Guides one sliding jaw of a lathe steady rest and carries the knob that feeds it. Distances run outward from the inner end of its bore in the frame.

- Frame: iron bore 23 H7, 0 to 30; then a recess 25.5 across, out to the boss face at 35.5.
- Jaw: brass rod, 15.825 diameter, sliding right through.
- Knob: internal 7/8-14 UNF, right-hand. Its nose works from 35.5 to 52.2, and its cavity allows nothing beyond 65.
- Front, at 17.5: a 5 mm retaining pin, 10 long, driven in through the frame. It must never touch the jaw.
- Back, at 17.5: a key with a 5.9 mm stem, pressed inward from outside.
- Thrust: 500 N outward, through the knob.
- Oil and fine chips; 3,000 a year.

Free-cutting steel suits a part that is all turning, threading and reaming. Seat and guide are cut in one chucking so that they share an axis.

The seat is 23.04 mm, so it presses into the iron over 30 mm and resists the outward thrust. A 2 mm flange sets the depth. Beyond it a relief lets the thread run out; the wall there is 1.9 mm and 500 N gives about 5 MPa.

The sleeve is 59 mm long. With the knob farthest out, 6.8 mm still lies inside it.

The guide is 15.875 mm, 0.05 mm over the jaw. The front socket is 5.3 mm wide, so it needn't match the frame's hole exactly, and its cone stops the pin 0.9 mm short of the guide. A 3 mm hole through the cone lets a punch, put in by way of the 6 mm key hole opposite, drive the pin out. The guide is reamed after these holes, to clear their burrs.

CAD program (CadQuery, mm):

```python
"""Sleeve."""

import cadquery as cq

OPENING_D = 79
BOSS_FACE = 75
SEAT_D = 23
PIN_R = 57  # from the work's axis to the sleeve pin in front and the key behind
SLEEVE_THREAD = 22.225
GUIDE_D = 15.875
PRESS = 0.04
BREAK = 0.5  # chamfer of turned edges
DRILL_POINT = 0.3  # its length, in diameters
SLEEVE_L, SLEEVE_RELIEF_D, SLEEVE_RELIEF_W, SLEEVE_LEAD = 59, 19.6, 3.5, 1.5
FLANGE_D, FLANGE_L = 25, 2  # sets the depth to which the sleeve is pressed
SOCKET_D, SOCKET_FLOOR, PUNCH_HOLE_D = 5.3, 9.2, 3  # the drill's cone in the sleeve stops the pin short of the guide; a punch through the key's hole drives it out
KEY_HOLE_D = 6
SLEEVE_START = OPENING_D / 2
RECESS_DEPTH = FLANGE_L + SLEEVE_RELIEF_W
SLEEVE_SEAT_L = BOSS_FACE - SLEEVE_START - RECESS_DEPTH


def turned(*outline):
    """A piece turned about Z from its half section, given as (diameter, z)."""
    return (
        cq.Workplane("XZ")
        .polyline([(d / 2, z) for d, z in outline])
        .close()
        .revolve(360, (0, 0, 0), (0, 1, 0))
    )


seat, mouth, lead = SEAT_D + PRESS, GUIDE_D + 2 * BREAK, (SLEEVE_THREAD - SLEEVE_RELIEF_D) / 2
relief, relief_end = SLEEVE_SEAT_L + FLANGE_L, SLEEVE_SEAT_L + RECESS_DEPTH
pin_z = PIN_R - SLEEVE_START

sleeve = turned((GUIDE_D, BREAK), (mouth, 0), (seat - 2 * BREAK, 0), (seat, SLEEVE_LEAD), (seat, SLEEVE_SEAT_L), (FLANGE_D, SLEEVE_SEAT_L),
                (FLANGE_D, relief), (SLEEVE_RELIEF_D, relief), (SLEEVE_RELIEF_D, relief_end), (SLEEVE_THREAD, relief_end),
                (SLEEVE_THREAD, SLEEVE_L - lead), (SLEEVE_RELIEF_D, SLEEVE_L), (mouth, SLEEVE_L), (GUIDE_D, SLEEVE_L - BREAK))

key_hole = cq.Workplane("XZ", origin=(0, 0, pin_z)).circle(KEY_HOLE_D / 2).extrude(-SEAT_D)
socket = (
    turned((0, 0), (PUNCH_HOLE_D, 0), (PUNCH_HOLE_D, SOCKET_FLOOR - DRILL_POINT * (SOCKET_D - PUNCH_HOLE_D)),
           (SOCKET_D, SOCKET_FLOOR), (SOCKET_D, SEAT_D), (0, SEAT_D))
    .rotate((0, 0, 0), (1, 0, 0), 90)
    .translate((0, 0, pin_z))
)

result = sleeve.cut(key_hole).cut(socket)
```
